On each side of the shin, a leg brace has a flat metal upright, 20 mm wide, whose leg-side face needs a soft cover. Heights are from the ankle pivot. A band across the back of the shin covers the upright up to 153 mm, and the upright ends at 243 mm with 4 mm corner radii. Between them, a row of M4 screw ends lies flush with the face. The shin may touch anywhere along it, and there is sweat. At least 84 mm must stay free between the covers of the two uprights, whose faces are 90 mm apart. Two per brace, so eight a year.

With 90 mm between the faces and 84 to be kept, each cover may be up to 3 mm thick. Foam of 2 mm is enough to keep the shin off the metal and the screw ends.

The piece is a plain rectangle cut from sheet, 20 mm wide like the upright and 89.5 mm long. It begins 0.5 mm above the band, so that it lies flat, and ends level with the upright's top. All four corners have the upright's 4 mm radius, since a square foam corner lifts first. The same shape serves left and right.

The model, in CadQuery:

```python
"""Shin lining."""

import cadquery as cq

SHANK_LENGTH = 435
BAR_W = 20
BAR_CORNER = 4
ADJUST_PITCH, ADJUST_FIRST, ADJUST_HOLES, OVERLAP_EDGE = 15, 160, 6, 8
ADJUST_Y = [ADJUST_FIRST + k * ADJUST_PITCH for k in range(ADJUST_HOLES)]
LINING_T = 2
SHIN_CUFF_Z, SHIN_CUFF_WIDTH = -298, 32
UPRIGHT_X = -6

LINING_GAP = 0.5
UPRIGHT_TOP = ADJUST_Y[-1] + OVERLAP_EDGE
SHIN_BAND_Y = [SHANK_LENGTH + SHIN_CUFF_Z + end * SHIN_CUFF_WIDTH / 2 for end in (-1, 1)]

LINING_BOTTOM = SHIN_BAND_Y[1] + LINING_GAP

result = (
    cq.Workplane("XY")
    .center(UPRIGHT_X, (LINING_BOTTOM + UPRIGHT_TOP) / 2)
    .rect(BAR_W, UPRIGHT_TOP - LINING_BOTTOM)
    .extrude(LINING_T)
    .edges("|Z")
    .fillet(BAR_CORNER)
)
```
